- Job: join the pull rod of a spring balancer to a swinging robot arm.
- Datum: the centre of the joint's bearing.
- Bearing: spherical roller, 40 × 80 × 23 mm, centred on the datum, greased through its outer ring.
- Seals: one 50 × 80 × 8 mm and one 50 × 72 × 8 mm, starting 12 mm to either side of the datum.
- Rod: its end face is 75 mm from the datum, square to the pull, with an M24 stud that enters this part by 26 mm.
- Arm: a fork with a 48 mm gap, open to a radius of 65 mm round the bearing's axis.
- Load: a pull of 26 to 43 kN, never reversed, with every swing of the arm.
- Dust and spatter, 5 to 50 °C.
- Quantity: 1,500 a year.

A round eye that tapers into a short shank is easy to cast and needs machining only where something fits. I use ductile iron, sand-cast with a cored eye.

The body is 38 mm wide, which leaves 5 mm to each side of the fork. The eye's radius is 51 mm, so 11 mm of iron surrounds the 80 mm bearing bore. The two sides of the eye have about 850 mm² together: 43,000 / 850 = 51 MPa.

The bearing goes in from one side against a shoulder, left by the smaller 72 mm seal bore on the other. The larger seal follows it into the same 80 mm bore, so that side needs only one diameter.

The shank's end is milled flat at 75 mm and tapped M24, 34 mm deep. The drill for it runs 40 mm deep and opens into the bearing bore, which begins 35 mm from that end. The opening lies on the side of the bore that the pull unloads. Its edge must be deburred before the bearing goes in, and the stud needs thread lock to keep the grease in. An M6 hole on the flank leads grease to the groove in the bearing's outer ring.

CAD program (build123d, mm):

```python
"""Link ear."""

import math
from functools import cache
from typing import NamedTuple
from build123d import *

X = Vector(1, 0, 0)
Y = Vector(0, 1, 0)
HERE = Location()


class Bore(NamedTuple):
    """A hole from `at` along its -z. kind: drill, flat or ream. With thread, d is the thread's size."""
    at: Location
    d: float
    depth: float
    kind: str = "drill"
    thread: float = 0


class Seat(NamedTuple):
    """A milled face or bore: its floor lies on `at`, and it is open along +z. Round, a ring from `inner`, or d by `wide`.
    behind: it lies behind a flange, and is cut from the other side. lead: the length of the lead-in of a bore or spigot that fits.
    root: the radius between its wall and its floor."""
    name: str
    at: Location
    d: float
    high: float
    inner: float = 0
    wide: float = 0
    fit: bool = False
    behind: bool = False
    lead: float = 1
    root: float = 0


STOCK = 3
LEAD_SLOPE = math.tan(math.radians(30))
SNUG = 0.016
G_HALF, G_QUARTER, PG9 = 20.955, 13.157, 15.2  # ISO 228 pipe threads, DIN 40430 conduit thread
PITCH = {3: 0.5, 4: 0.7, 5: 0.8, 6: 1, 8: 1.25, 10: 1.5, 12: 1.75, 16: 2, 20: 2.5, 24: 3, G_QUARTER: 1.337, G_HALF: 1.814, PG9: 1.41}
TAP_DRILL = {3: 2.5, 4: 3.3, 5: 4.2, 6: 5, 8: 6.8, 10: 8.5, 12: 10.2, 16: 14, 20: 17.5, 24: 21, G_QUARTER: 11.8, G_HALF: 19, PG9: 14}
SEAT_CORNER = 9
EAR_BEARING = (40, 80, 23)
SMALL_EAR_SEAL = (50, 72, 8)
EAR_SHANK = 75
EAR_WIDE = 38


def facing(at, way, across=None):
    """A frame at a point, with z along `way`."""
    return Location(Plane(at, across or (Y if abs(way.X) > 0.9 else X), way))


def polar(r, turn):
    return r * math.cos(math.radians(turn)), r * math.sin(math.radians(turn))


def side(x, z, y=0, way=Y):
    """A frame whose z is parallel to the y axis."""
    return facing((x, y, z), way)


def rounded(corners):
    """The circles that round a polygon's corners (u, v, radius), taken anticlockwise."""
    circles = []
    for before, (u, v, r), after in zip(corners[-1:] + corners[:-1], corners, corners[1:] + corners[:1]):
        a, b = ((Vector(*p[:2]) - Vector(u, v)).normalized() for p in (before, after))
        centre = Vector(u, v) + ((a + b).normalized() * r / math.sin(math.radians(a.get_angle(b) / 2)) if r else Vector())
        circles.append((centre.X, centre.Y, math.copysign(r, b.cross(a).Z)))
    return tuple(circles)


def outline(circles, inset=0):
    """The face inside a taut band round circles (u, v, radius), anticlockwise; a negative radius is a hollow."""
    circles = [(Vector(u, v), r - inset) for u, v, r in circles]
    pairs = list(zip(circles, circles[1:] + circles[:1]))
    turns = [math.degrees(math.atan2((d - c).Y, (d - c).X) - math.acos((r - s) / (d - c).length)) for (c, r), (d, s) in pairs]
    edges = []
    for k, ((c, r), (d, s)) in enumerate(pairs):
        if r:
            sweep = (turns[k] - turns[k - 1]) % 360 - 360 * (r < 0)
            edges.append(Edge.make_three_point_arc(*(c + Vector(*polar(r, turns[k - 1] + sweep * f)) for f in (0, 0.5, 1))))
        edges.append(Edge.make_line(c + Vector(*polar(r, turns[k])), d + Vector(*polar(s, turns[k]))))
    return Face(Wire(edges))


def polygon(*corners):
    """A sketch through corners (u, v) or (u, v, radius)."""
    corners = [(*c, 0)[:3] for c in corners]
    area = sum(a[0] * b[1] - a[1] * b[0] for a, b in zip(corners, corners[1:] + corners[:1]))
    return outline(rounded(corners if area > 0 else corners[::-1]))


def oblong(u0, u1, v0, v1, r=0):
    return polygon((u0, v0, r), (u1, v0, r), (u1, v1, r), (u0, v1, r))


def disc(u, v, d):
    return Face(Wire.make_circle(d / 2, Plane((u, v, 0))))


def spin(profile, at=HERE, mode=Mode.ADD):
    """Revolves corners (r, z) or (r, z, radius) about the z of `at`."""
    return revolve(at * (Plane.XZ * polygon(*profile)), Axis.Z.located(at), mode=mode)


def pad(sketch, z0, z1, at=HERE, draft=0, edge=0, mode=Mode.ADD):
    """Extrudes a sketch from z0 to z1 of `at`; it narrows by its draft and is rounded at z1."""
    face = Pos(0, 0, z0) * sketch
    if (face.normal_at().Z > 0) != (z1 > z0):
        face = -face
    solid = extrude(face, abs(z1 - z0), mode=Mode.PRIVATE).solid()
    if draft:
        walls = [f for f in solid.faces() if abs(f.normal_at().Z) < 0.5]
        solid = solid.draft(walls, Plane((0, 0, z0), z_dir=(0, 0, z1 - z0)), draft)
    if edge:
        solid = solid.fillet(edge, solid.edges().group_by(Axis.Z)[-1 if z1 > z0 else 0])
    solid = at * solid
    if mode != Mode.PRIVATE:
        add(solid, mode=mode)
    return solid


def slab(sketch, y0, y1, **words):
    """A pad whose sketch lies in x and z, from y0 to y1."""
    return pad(sketch, -y0, -y1, Location(Plane.XZ), **words)


def cutter(cut):
    """The room that a bore or a seat takes."""
    if isinstance(cut, Seat) and cut.wide:
        sketch = oblong(-cut.d / 2, cut.d / 2, -cut.wide / 2, cut.wide / 2, SEAT_CORNER)
        return pad((sketch - disc(0, 0, cut.inner)).face() if cut.inner else sketch, 0, cut.high, cut.at, mode=Mode.PRIVATE)
    if isinstance(cut, Seat):
        wall, other, flare = (cut.inner / 2, cut.d / 2, -LEAD_SLOPE) if cut.inner else (cut.d / 2, 0, LEAD_SLOPE)
        mouth = [(wall, cut.high - cut.lead), (wall + flare * cut.lead, cut.high)] if cut.fit and cut.lead else [(wall, cut.high)]
        return spin([(other, 0), (wall, 0, cut.root), *mouth, (other, cut.high)], cut.at, Mode.PRIVATE)
    r = (TAP_DRILL[cut.d] if cut.thread else cut.d) / 2
    mouth = [(cut.d / 2, 0), (cut.d / 2, -cut.thread), (r, -cut.thread)] if cut.thread else [(r, 0)]
    return spin([(0, 0), *mouth, (r, -cut.depth), (0, -cut.depth - 0.6 * r * (cut.kind != "flat"))], cut.at, Mode.PRIVATE)


def machine(*stages):
    """Cuts seats and bores, one list after the other."""
    for cuts in stages:
        add([cutter(cut) for cut in cuts], mode=Mode.SUBTRACT)


def tapped(at, d, thread):
    return Bore(at, d, math.ceil(thread + 2 * PITCH[d]), thread=thread)


OVER = Rot(180, 0, 0)
EAR_SEATS = [Seat("bearing bore", side(0, 0, -EAR_BEARING[2] / 2), EAR_BEARING[1] - SNUG, (EAR_WIDE + EAR_BEARING[2]) / 2, fit=True),
             Seat("seal bore", side(0, 0, -EAR_WIDE / 2 - 0.5), SMALL_EAR_SEAL[1], 8, fit=True), Seat("shank end", Pos(0, 0, -EAR_SHANK) * OVER, 90, STOCK + 1)]
NIPPLE_AT = Rot(0, -112.4, 0) * Pos(0, 0, 51)  # on the flank, over the groove of the bearing's outer ring
EAR_BORES = [tapped(Pos(0, 0, -EAR_SHANK) * OVER, 24, 34), Bore(NIPPLE_AT, 6, 13, thread=7)]


@cache
def ear_outside():
    with BuildPart() as ear:
        for hand in (1, -1):
            slab(outline(((0, 0, 51), (-19, -EAR_SHANK + 3, 6), (19, -EAR_SHANK + 3, 6))), 0, hand * EAR_WIDE / 2, draft=3, edge=4)
    return ear.part


@cache
def ear_room():
    return slab(disc(0, 0, SMALL_EAR_SEAL[1] - 2 * STOCK), -45, 45, mode=Mode.PRIVATE)


@cache
def make_link_ear():
    with BuildPart() as ear:
        add(ear_outside())
        add(ear_room(), mode=Mode.SUBTRACT)
        machine(EAR_SEATS, EAR_BORES)
    return ear.part


result = make_link_ear()
```
